A small gimbal hangs on four ball bearings, 4 mm bore by 13 by 5 mm wide, and each needs a pivot put in from outside. The pivot passes through a wall tapped M8 × 1, 8 mm thick at two places and 10 mm at the other two. From the wall's outer face to the bearing's near face is 14 mm. A washer 1.6 mm thick lies under the pivot's head; at two places it has to keep thick silicone oil in. The bearing's inner ring is 6.9 mm across its shoulder, and only that ring may be touched. The gimbal weighs 1.6 kg, hangs on a pair of pivots and may see 5 g. Some end play is wanted, so that the bearings are never squeezed. With four in every instrument, that makes 200 a year.

One plug serves all four places, because wall face and bearing are equally far apart everywhere. It is turned from 13 mm hexagon bar, so the head needs no milling. 303 cuts cleanly, and only oil and dry air reach it.

The shoulder lies 15.35 mm under the head. Less the washer, it stops 0.25 mm short of the bearing, so a pair of pivots leaves 0.5 mm of end play. At 6.6 mm across, the neck can touch only the inner ring.

The tip is 3.98 mm across, to slide into the 4 mm bore, and 4.8 mm long, so it doesn't come out behind. At 5 g each pivot carries 39 N about 2.75 mm from the shoulder: 17 MPa.

The thread runs from 2 to 11 mm under the head, with a relief above it so that the head pulls down flat on the washer.

CAD program (FreeCAD, mm):

```python
"""Pivot plug, drawn head down: z = 0 is the underside of the head, and the shank points up."""

import math

import FreeCAD as App
import Part
from FreeCAD import Vector

LEAD_IN = 0.5
CRADLE_BEARING = 24  # from the gimbal's centre to the near face of a bearing behind a 10 mm wall; RING_W is across the outer faces of those two walls
RING_W = 76
PIVOT_THREAD = 8
PIVOT_AF = 13
PIVOT_HEAD = 5
PIVOT_RELIEF = 2
PIVOT_THREAD_END = 11
PIVOT_NECK, PIVOT_TIP_D, PIVOT_TIP_L, PIVOT_WASHER, END_PLAY = 6.6, 3.98, 4.8, 1.6, 0.25  # END_PLAY is the gap at one pivot; a pair has twice that
PIVOT_L = RING_W / 2 + PIVOT_WASHER - CRADLE_BEARING - END_PLAY


def outline(points):
    """A closed outline on XZ; its points are (radius, height)."""
    corners = [Vector(r, 0, h) for r, h in points]
    return Part.Face(Part.makePolygon(corners + corners[:1]))


PIVOT_PROFILE = [(PIVOT_TIP_D / 2 - 0.3, PIVOT_L + PIVOT_TIP_L), (PIVOT_TIP_D / 2, PIVOT_L + PIVOT_TIP_L - LEAD_IN), (PIVOT_TIP_D / 2, PIVOT_L), (PIVOT_NECK / 2, PIVOT_L),
                 (PIVOT_NECK / 2, PIVOT_THREAD_END), (PIVOT_THREAD / 2, PIVOT_THREAD_END - 0.7), (PIVOT_THREAD / 2, PIVOT_RELIEF), (PIVOT_NECK / 2, PIVOT_RELIEF), (PIVOT_NECK / 2, 0)]

corner_radius = PIVOT_AF / 2 / math.cos(math.pi / 6)
hexagon = [Vector(corner_radius * math.cos(i * math.pi / 3), corner_radius * math.sin(i * math.pi / 3), 0) for i in range(6)]
head = Part.Face(Part.makePolygon(hexagon + hexagon[:1])).extrude(Vector(0, 0, -PIVOT_HEAD))
shank = outline([(0, 0), (0, PIVOT_L + PIVOT_TIP_L), *PIVOT_PROFILE]).revolve(Vector(0, 0, 0), Vector(0, 0, 1), 360)
plug = head.fuse(shank).removeSplitter()

result = plug
Part.show(result)
```
